We need 200,000 a year of the upper shell of a model-car steering servo, which guides the output and carries the servo on two 2 mm chassis screws, whose 4.8 mm flanges bear on top of its tabs. Taking the middle of its seam face as datum, X toward the motor, those screws stand at X ±14; the shell below is 23 by 12.4 mm, with lips 0.6 mm high reaching X ±10.44 and Y ±5.14, and four 1.2 mm screws enter 4.1 mm at X ±9.9, Y ±4.6. The output gear at X -5.4 has a 9.8 mm wheel up to Z 8.57, a 6 mm collar to 8.67, a 4.8 mm journal to 10.8, and a lug (radius 3.45 to 4.85, 26 degrees wide, top at Z 9.72, pointing to -X at centre) to be stopped 95 degrees each way against 30 N; a 1.2 mm pin at X 0.6, ending at Z 10, needs support above gears 9.8 mm wide to Z 4.12 and 3.8 mm to 8.67.

Bearing, stops and mounting tabs share one ABS moulding, so the output's place over the chassis screws does not depend on a joint. It opens along Z.

- **Tabs:** 2.3 mm thick, with a 0.6 mm radius where they meet the end walls, a corner that bends in a knock. This radius runs out to X ±12.05, while the screw flanges reach in to 14 − 2.4 = 11.6; there it would stand 0.2 mm above the tab, and the heads would sit crooked. So each screw hole has a 5 mm round flat at Z 2.3, sunk through the radius. This leaves a sharp corner over 3 mm of the tab's width; the radius stays whole over the other 9 mm.
- **Turret:** 11.9 mm across with a 0.92 mm wall, which leaves about 0.1 mm round the 9.8 mm wheel. A smaller lobe beside it covers the pin.
- **Bearing:** 4.85 mm bore, so 0.05 mm of play, and nearly 2 mm long because a boss hangs down inside the turret.
- **Stops:** two 16 degree ribs centred 64 degrees either side of +X: 180 − 95 − (26 + 16)/2 = 64. They overlap the lug by 0.9 mm in height.
- **Pin:** a blind 1.21 mm socket, 1.33 mm deep, tied to the bearing by a web.
- **Screws:** 1 mm pilots, 5 mm deep, in solid corners; the 1.2 mm screws form their own thread.

The part in CadQuery (millimetres):

```python
"""Top cover. Origin: middle of the seam face."""

import math
import cadquery as cq

CASE_L = 23
CASE_W = 12.4
CORNER_R, EDGE_R = 1, 0.25
BOTTOM_H, MIDDLE_H, TOP_H = 6, 10.4, 6.8
DECK_BEVEL = 1
TAB_SPAN, TAB_T, TAB_ROOT_R = 32, 2.3, 0.6
TAB_PITCH, TAB_HOLE_D, TAB_SLOT_W = 28, 2.1, 1.1  # 9 g servo bay, 23.5 x 12.8
TAB_FLAT_D = 5  # seats the 4.8 flange of a chassis screw
TURRET_H, LOBE_R = 4, 3
TURRET_R = 5.95
SCREW_INSET = 1.6
WALL = 1
TURRET_WALL = 0.92
DRAFT = 0.5
INSIDE_R, LEAD_IN = 0.25, 0.3
TOP_POST_LEG = 3
WELL_DEPTH = 0.5
SCREW_HOLE_D, PILOT_D, PILOT_DEPTH = 1.35, 1, 5
SEAM_Z = BOTTOM_H + MIDDLE_H
WELL_Z = SEAM_Z - WELL_DEPTH
TURRET_Z = SEAM_Z + TOP_H + TURRET_H
ROOM_L, ROOM_W = CASE_L - 2 * WALL, CASE_W - 2 * WALL
SCREW_X, SCREW_Y = CASE_L / 2 - SCREW_INSET, CASE_W / 2 - SCREW_INSET
SCREW_PLACES = [(i * SCREW_X, j * SCREW_Y) for i in (-1, 1) for j in (-1, 1)]
LEAN = math.tan(math.radians(DRAFT))
STAGES = [(0.2, 9, 47, 1, 25, 0.06), (0.4, 7, 23, 1, 27.5, 0.04), (0.4, 7, 23, 2, 27.5, 0.04), (0.4, 7, 23, 4.2, 27.5, 0.04)]
CENTRES = [module * (pinion + wheel) / 2 for module, pinion, wheel, *_ in STAGES]
FACES = [stage[3] for stage in STAGES]
OUTPUT_X = -5.4
PIN_X = OUTPUT_X + CENTRES[3]
PIN_L = 13
JOURNAL_PLAY = 0.05
PIN_SOCKET_D = 1.21
PIN_GRIP = 2.6
THRUST_BOSS_H = 0.1
THRUST_GAP = 0.02  # grease between the gears of a stack, and under it
WHEEL_GAP = 0.25
END_PLAY = 0.05
HEAD_ROOM = 0.15
COLLAR_H = 0.1
PIN_Z = WELL_Z + THRUST_BOSS_H - PIN_GRIP
GEAR_1_Z = WELL_Z + THRUST_BOSS_H + THRUST_GAP
GEAR_2_Z = GEAR_1_Z + FACES[0] + WHEEL_GAP
GEAR_3_Z = GEAR_2_Z + FACES[1] + WHEEL_GAP
OUTPUT_Z = GEAR_3_Z + FACES[2] + WHEEL_GAP
BEARING_Z = OUTPUT_Z + FACES[3] + COLLAR_H + HEAD_ROOM  # underside of the output bearing and of the pin's socket
JOURNAL_D, BEARING_BOSS_R = 4.8, 3.35
BEARING_D = JOURNAL_D + JOURNAL_PLAY
TRAVEL, OVERTRAVEL = 90, 5  # each way from centre: commanded, and on to the stop
LUG_ANGLE = 26
STOP_ANGLE, WEB_ANGLE = 16, 48


def polar(radius, degrees):
    return radius * math.cos(math.radians(degrees)), radius * math.sin(math.radians(degrees))


def level(z, x=0):
    return cq.Workplane("XY", origin=(x, 0, z))


def rounded_outline(length, width, radius):
    return cq.Sketch().rect(length, width).vertices().fillet(radius).reset()


def room_outline(leg):
    """The inside of a shell, with a screw post across each corner."""
    return cq.Sketch().rect(ROOM_L, ROOM_W).vertices().chamfer(leg).reset()


def sector(plane, radii, middle, angle, height):
    a, b = middle - angle / 2, middle + angle / 2
    inner, outer = radii
    return (
        plane.moveTo(*polar(inner, a))
        .lineTo(*polar(outer, a))
        .threePointArc(polar(outer, middle), polar(outer, b))
        .lineTo(*polar(inner, b))
        .threePointArc(polar(inner, middle), polar(inner, a))
        .close()
        .extrude(height)
    )


def pocket(outline, mouth_z, depth):
    """The steel of a drafted pocket, rounded at its floor."""
    steel = level(mouth_z).placeSketch(outline).extrude(depth, taper=DRAFT)
    return steel.faces(">Z" if depth > 0 else "<Z").edges().fillet(INSIDE_R)


def bore(diameter, depth, mouth_d, lead):
    """The steel of a round hole going up from z = 0, with a lead-in at its mouth."""
    return (
        cq.Workplane("XZ")
        .polyline([(0, 0), (mouth_d / 2, 0), (diameter / 2, lead), (diameter / 2, depth), (0, depth)])
        .close()
        .revolve(360, (0, 0, 0), (0, 1, 0))
    )


def tab_root_blend():
    """The blend from each tab up into the cover's end wall; it runs out round the corners and spares the screw heads."""
    sunk = (TAB_T + TAB_ROOT_R) * LEAN + END_PLAY / 2
    foot = cq.selectors.BoxSelector(
        (-CASE_L / 2, -CASE_W / 2, TAB_T - 0.1), (CASE_L / 2, CASE_W / 2, TAB_T + 0.1)
    )
    blend = (
        level(TAB_T)
        .placeSketch(rounded_outline(CASE_L - 2 * sunk, CASE_W - 2 * sunk, CORNER_R - sunk))
        .extrude(2 * TAB_ROOT_R)
        .union(level(TAB_T - WALL).box(2 * TAB_SPAN, 2 * CASE_W, WALL, centered=(True, True, False)))
        .edges(foot)
        .fillet(TAB_ROOT_R)
    )
    blend = blend.intersect(
        level(0).placeSketch(rounded_outline(TAB_SPAN, CASE_W, CORNER_R)).extrude(TOP_H, taper=DRAFT)
    )
    # Flats for the screw heads: cut below the tab's top here, and filled up to it by the tab itself
    flats = (
        level(TAB_T + TAB_ROOT_R)
        .pushPoints([(-TAB_PITCH / 2, 0), (TAB_PITCH / 2, 0)])
        .circle(TAB_FLAT_D / 2)
        .extrude(-2 * TAB_ROOT_R, taper=DRAFT)
    )
    return blend.cut(flats)


deck, ceiling, bearing = TOP_H - WALL, TURRET_Z - TURRET_WALL - SEAM_Z, BEARING_Z - SEAM_Z

cover = (
    level(0)
    .placeSketch(rounded_outline(CASE_L, CASE_W, CORNER_R))
    .extrude(TOP_H, taper=DRAFT)
    .faces(">Z")
    .edges()
    .fillet(EDGE_R)
)
cover = cover.cut(
    cq.Workplane("XZ").center(CASE_L / 2, TOP_H).polygon(4, 2 * DECK_BEVEL).extrude(CASE_W, both=True)
)

# Tabs
cover = cover.union(
    level(0).placeSketch(rounded_outline(TAB_SPAN, CASE_W, CORNER_R)).extrude(TAB_T, taper=DRAFT)
)
cover = cover.union(tab_root_blend())
for side in (-1, 1):
    hole = level(TAB_T, side * TAB_PITCH / 2).circle(TAB_HOLE_D / 2).extrude(-TAB_T, taper=DRAFT)
    slot = (
        level(TAB_T, side * TAB_SPAN / 2)
        .rect(TAB_SPAN - TAB_PITCH, TAB_SLOT_W)
        .extrude(-TAB_T, taper=DRAFT)
    )
    cover = cover.cut(hole).cut(slot)

# Turret and lobe
turret = (
    cq.Sketch()
    .push([(OUTPUT_X, 0)])
    .circle(TURRET_R)
    .reset()
    .push([(PIN_X, 0)])
    .circle(LOBE_R)
    .reset()
    .clean()
    .vertices(">Y or <Y")
    .fillet(EDGE_R)
    .reset()
)
cover = cover.union(level(TOP_H - EDGE_R).placeSketch(turret).extrude(TURRET_H + EDGE_R, taper=DRAFT))
cover = cover.faces(">Z").edges().fillet(EDGE_R)

# Gear room, its ceiling bevelled under the deck's bevel
room = room_outline(TOP_POST_LEG).vertices().fillet(2 * INSIDE_R).reset()
cover = cover.cut(pocket(room, 0, deck))
cover = cover.union(
    cq.Workplane("XZ")
    .center(ROOM_L / 2, deck)
    .polygon(4, DECK_BEVEL)
    .extrude(ROOM_W / 2 - TOP_POST_LEG + DECK_BEVEL, both=True)
)
for x, radius, top in ((OUTPUT_X, TURRET_R, ceiling), (PIN_X, LOBE_R, bearing)):
    cover = cover.cut(
        level(deck - INSIDE_R, x).circle(radius - TURRET_WALL).extrude(top - deck + INSIDE_R, taper=DRAFT)
    )

# Output bearing, its web to the pin's socket, and the two stops
stop = 180 - TRAVEL - OVERTRAVEL - (LUG_ANGLE + STOP_ANGLE) / 2
boss = level(ceiling, OUTPUT_X).circle(BEARING_BOSS_R).extrude(bearing - ceiling)
for middle, angle in ((0, WEB_ANGLE), (stop, STOP_ANGLE), (-stop, STOP_ANGLE)):
    boss = boss.union(
        sector(
            level(ceiling, OUTPUT_X),
            (BEARING_D / 2, TURRET_R - TURRET_WALL / 2),
            middle,
            angle,
            bearing - ceiling,
        )
    )
cover = cover.union(boss)
for x, diameter, depth in ((OUTPUT_X, BEARING_D, TURRET_H), (PIN_X, PIN_SOCKET_D, PIN_Z + PIN_L + HEAD_ROOM - BEARING_Z)):
    cover = cover.cut(bore(diameter, depth, diameter + LEAD_IN, LEAD_IN / 2).translate((x, 0, bearing)))

# Pilots for the case screws
for x, y in SCREW_PLACES:
    cover = cover.cut(bore(PILOT_D, PILOT_DEPTH, SCREW_HOLE_D, LEAD_IN).translate((x, y, 0)))

result = cover
```
